The drone's electronics come out downward as one stack, and this part carries them under a hatch in the lower deck. Datum: hatch centre, x sideways, y aft. The hatch is 82 × 98 mm. Four M3 nuts sit in the deck at (±47, ±30). Cable openings in the deck begin at x = ±54, for y within ±31, and must stay free. A power board with computer hangs below on six M3 standoffs, at (±29, ±43) and (±32, 9). A modem, 70 × 44 mm, stands on top, inside the hatch, on two M3 screws at (±28, −17). Two of its cables go down near (−10, 30); the larger plug is 11.8 × 7 mm. The whole weighs 0.4 kg, and landings reach 10 g. We build 50 a year.

Everything here is flat, so I rout it from sheet. Phenolic laminate insulates, which suits a plate with boards on both sides.

The plate is a cross. Its 86 × 104 mm body overlaps the hatch by 2 mm at the sides and 3 mm at the ends. Its 106 mm wide middle carries the four deck screws and stops 1 mm short of the cable openings.

At 10 g the stack pulls with 40 N, say 10 N at each corner standoff, 22 mm from the nearest deck screw. If a strip 20 mm wide works, 1.5 mm of thickness sees 220 N mm / 7.5 mm³ = 29.3 MPa. Such laminate bears around 100 MPa in bending.

A 12 × 20 mm opening at (−10, 30) lets the larger plug through and leaves flat plate round it for a seal. All screw holes are 3.2 mm.

The model, in build123d:

```python
"""Tray. Power board and computer hang from it, and the modem stands on it; it comes down with all three"""

from build123d import *

M3_CLEAR = 3.2
TRAY = (86, 104)
TRAY_T = 1.5
TRAY_SCREW = (47, 30)
TRAY_WAY = ((-10, 30), (12, 20))
STACK = (29, 43)
EAR_POST = (32, 9)
MODEM_Y = -17
MODEM_SCREW_X = 28
SIDES = (1, -1)
QUARTERS = [(1, -1), (-1, -1), (1, 1), (-1, 1)]  # front left, front right, rear left, rear right


def both(*points):
    return [(s * x, y) for x, y in points for s in SIDES]


def four(*points):
    return [(sx * x, sy * y) for x, y in points for sx, sy in QUARTERS]


STACK_POSTS = four(STACK) + both(EAR_POST)

with BuildPart() as tray:
    with BuildSketch() as plan:
        Rectangle(*TRAY)
        Rectangle(2 * TRAY_SCREW[0] + 12, 2 * TRAY_SCREW[1] + 12)
        fillet(plan.vertices(), 3)
        with Locations(*STACK_POSTS, *four(TRAY_SCREW), *both((MODEM_SCREW_X, MODEM_Y))):
            Circle(M3_CLEAR / 2, mode=Mode.SUBTRACT)
        with Locations(TRAY_WAY[0]):
            RectangleRounded(*TRAY_WAY[1], 4, mode=Mode.SUBTRACT)
    extrude(amount=TRAY_T)

result = tray.part
```
